A small servo motor, with 2.1 mN m at stall and up to 17,000 rpm, drives its gear train through this pinion. The motor's 1 mm shaft has a knurl, 1.08 mm over its crests, along its last 1.7 mm; counted down from the shaft's end, the 52-tooth wheel to be driven (module 0.2, shifted -0.45, axis 6.3 mm away) lies between 0.15 and 1.15 mm, and the motor's pilot begins at 2 mm. The room around the pinion is 3.3 mm across, greased and open to damp air; 20,000 pinions are needed a year.

A centre distance of 6.3 mm with a 52-tooth wheel leaves 11 teeth of module 0.2. They are shifted by +0.45 against undercutting. The tips measure 2.78 mm and clear the room by 0.26 mm.

At stall the teeth carry 2.1 mN m / 1.1 mm = 1.9 N, under 30 MPa on 1 mm of width. Brass is strong enough for that, and the shaft's knurl bites into it when the pinion is pressed on. Under the tooth gaps 0.39 mm of brass remains around the 1 mm hole.

The section is the same from end to end, so the pinion is faced, drilled and parted from drawn pinion rod on a lathe, with no teeth to cut. It is 1.7 mm long, as long as the knurl, with a 0.1 mm lead-in at the motor's end.

CAD program (CadQuery, mm):

```python
"""Motor pinion. Its end toward the motor lies at z = 0, and its other end, at z = 1.7, is level with the shaft's end."""

from math import acos, cos, pi, radians, sin, tan
import cadquery as cq

TEETH = 11
MODULE = 0.2
SHIFT = 0.45
ADDENDUM = 1
DEDENDUM = 1.5
BACKLASH = 0.01
ANGLE = radians(20)
ROOT_ROUND = 0.2  # depth of the round in each tooth gap, in modules
BORE_LEAD = 0.1
MOTOR_PINION_T = 1.7
MOTOR_SHAFT_D = 1

TIP_D = MODULE * (TEETH + 2 * ADDENDUM + 2 * SHIFT)
ROOT_D = MODULE * (TEETH - 2 * DEDENDUM + 2 * SHIFT)


def toothed():
    """Involute outline with a tooth on +x; the flanks are arcs through three points of the involute. Roots are round."""
    base = MODULE * TEETH / 2 * cos(ANGLE)
    tip, root = TIP_D / 2, ROOT_D / 2 + ROOT_ROUND * MODULE
    thick = MODULE * (pi / 2 + 2 * SHIFT * tan(ANGLE)) - BACKLASH
    involute = lambda a: tan(a) - a
    half = lambda r: thick / (MODULE * TEETH) + involute(ANGLE) - involute(acos(min(base / r, 1)))
    start, pitch = max(root, base + 0.01), 2 * pi / TEETH
    middle = 0.55 * start + 0.45 * tip
    at = lambda r, side, by=0: (r * cos(by + side * half(max(r, start))), r * sin(by + side * half(max(r, start))))
    outline = cq.Workplane("XY").moveTo(*at(root, -1))
    for k in range(TEETH):
        by = k * pitch
        outline = (
            outline.lineTo(*at(start, -1, by))
            .threePointArc(at(middle, -1, by), at(tip, -1, by))
            .threePointArc(at(tip, 0, by), at(tip, 1, by))
            .threePointArc(at(middle, 1, by), at(start, 1, by))
            .lineTo(*at(root, 1, by))
            .threePointArc(at(ROOT_D / 2, 0, by + pitch / 2), at(root, -1, by + pitch))
        )
    return outline.close()


def sunk(hole_d, size):
    """The cone of a lead-in at the mouth of a hole that runs up from z = 0."""
    return cq.Workplane(obj=cq.Solid.makeCone(hole_d / 2 + size, hole_d / 2, size))


pinion = (
    toothed()
    .extrude(MOTOR_PINION_T)
    .faces("<Z")
    .workplane(origin=(0, 0, 0))
    .hole(MOTOR_SHAFT_D)
    .cut(sunk(MOTOR_SHAFT_D, BORE_LEAD))
)

result = pinion
```
